On each arm of a spraying drone, this box sits between the arm tube and the motor's base plate, and keeps the motor controller dry under daily hosing. Measured from where the motor's axis crosses the tube's: the tube is 38.1 mm across, with a 20 mm wire hole on top at the motor's axis and a 5 mm locating hole 37 mm inboard; a rubber seal, 28 mm across, closes the gap between tube and box round the wires, and its 21.8 mm neck fills a hole in the box's floor; the base plate, 116 x 62 mm and centred 16 mm inboard, lies 44 mm up, with a 107 x 52 mm board, notched 13 mm wide at each of the six screws, hung 3 mm below it and a flat gasket, 1.2 mm thick, to be squeezed to 1 mm. Four M4 screws on 54 x 49 mm centres pull a saddle under the tube toward the base plate, two M3 screws enter from above 64.5 mm inboard and 21.5 mm to each side, and the motor lifts with 132 N and twists with 6 N m; we need 120,000 a year.

The volume and the thin, ribless box suit die casting, and A380 is stiff enough to stay flat under a gasket. The walls are 2.5 mm with 2 degrees of draft.

The box's floor starts 20.5 mm above the tube's axis, just over the tube's top. That leaves about 16 mm under the board for its components. Below the floor an 80 mm long cradle sits on the tube and stops 1 mm above its axis, so the screws clamp the tube before the halves meet. Columns carry the four M4 screws through the box and keep the water in their holes out of it. They end 1 mm below the base plate, with a ring of the gasket on each, so the screws' pull goes through the lip and down the side walls, which stand over the cradle's.

Round the rim stands a lip 1 mm high and 1 mm wide. The base plate is drawn down onto it, which fixes the gasket's squeeze whatever the screw torque. A 5 mm peg enters the tube and stops the motor from rolling round it. Only the two M3 holes are drilled and tapped, 11 mm deep and blind.

The part in CadQuery (millimetres):

```python
"""Controller housing."""

import math
import cadquery as cq

ARM_D = 38.1
DRAFT = 1
CAST_DRAFT = 2
CORE_DRAFT = 3
M4_CLEAR = 4.5
GASKET_GAP = 1
GASKET_LIP = 1
WIRE_HOLE_D = 20
POD_X, POD_L, POD_W, POD_R, POD_WALL = -16, 116, 62, 12, 2.5
POD_FLOOR, POD_RIM, CLAMP_GAP, CRADLE_L, CRADLE_END = 20.5, 43, 1, 80, 6
POD_BOLTS = (54, 49)
COLUMN_D = 11
LID_SCREWS, LID_TAP = [(-64.5, -21.5), (-64.5, 21.5)], 11
PEG_X, PEG_D, PEG_END = -37, 5, 16.5  # stands in a jig-drilled hole of the tube and keeps the rotor upright
BASE_Z = POD_RIM + GASKET_GAP


def tan(angle):
    return math.tan(math.radians(angle))


def pad(length, width, radius, z0, z1, draft=0, x=0):
    """A rounded block from z0 to z1, narrowing by the draft as it goes."""
    outline = cq.Sketch().rect(length, width).vertices().fillet(radius)
    return cq.Workplane("XY", origin=(x, 0, z0)).placeSketch(outline).extrude(z1 - z0, taper=draft)


def pod(inset, z0, z1, draft):
    """A pad on the plan of the pod, with every side moved inward."""
    return pad(POD_L - 2 * inset, POD_W - 2 * inset, POD_R - inset, z0, z1, draft, POD_X)


def pegs(points, d, z0, z1, draft=0):
    """A pattern of round bosses, d across at z0 and narrowing by the draft toward z1."""
    return cq.Workplane("XY", origin=(0, 0, z0)).pushPoints(points).circle(d / 2).extrude(z1 - z0, taper=draft)


def holes(points, d, z0, z1, draft=0):
    """A pattern of hole cores, d across at z0 and widening by the draft toward z1."""
    return pegs(points, d, z0, z1, -draft)


POD_HOLES = [(a * POD_BOLTS[0] / 2, b * POD_BOLTS[1] / 2) for a, b in ((1, -1), (1, 1), (-1, 1), (-1, -1))]

floor = POD_FLOOR + POD_WALL
width = POD_W - 2 * (POD_RIM - POD_FLOOR) * tan(CAST_DRAFT) - 0.6

housing = (
    pod(0, POD_RIM, POD_FLOOR, CAST_DRAFT)
    .cut(pod(POD_WALL, POD_RIM, floor, CAST_DRAFT))
    .edges(cq.selectors.BoxSelector((-POD_L, -POD_W, floor - 0.01), (POD_L, POD_W, floor + 0.01)))
    .fillet(1.5)
)

# the lip that the motor base is drawn down on; the gasket lies inside it
housing = (
    housing
    .union(pod(0, POD_RIM, BASE_Z, CORE_DRAFT))
    .cut(pod(GASKET_LIP, POD_RIM, BASE_Z, -CORE_DRAFT))
)

# the cradle that sits on the tube
housing = (
    housing
    .union(pad(CRADLE_L, width, POD_R - 1, POD_FLOOR, CLAMP_GAP, DRAFT))
    .cut(pad(CRADLE_L - 2 * CRADLE_END, width - 2 * POD_WALL - 2, 4, POD_FLOOR, CLAMP_GAP, -CAST_DRAFT))
    .union(pegs(POD_HOLES, COLUMN_D - 1, POD_FLOOR + 1, CLAMP_GAP, 1.5))
    .union(pegs(POD_HOLES, COLUMN_D - 0.5, POD_FLOOR + 1, POD_RIM, CAST_DRAFT))
    .union(pegs(LID_SCREWS, 7.6, POD_FLOOR + 1, POD_RIM, CAST_DRAFT))
    .cut(cq.Workplane("YZ").circle(ARM_D / 2).extrude(CRADLE_L, both=True))
    .union(pegs([(PEG_X, 0)], PEG_D, POD_FLOOR, PEG_END, 1.5))
    .cut(holes([(0, 0)], WIRE_HOLE_D + 2, POD_FLOOR, floor, 2 * CORE_DRAFT))
)
for end in (POD_RIM, CLAMP_GAP):
    housing = housing.cut(holes(POD_HOLES, M4_CLEAR, POD_FLOOR, end, CAST_DRAFT))
housing = housing.cut(holes(LID_SCREWS, 3, POD_RIM - LID_TAP, POD_RIM))

result = housing
```
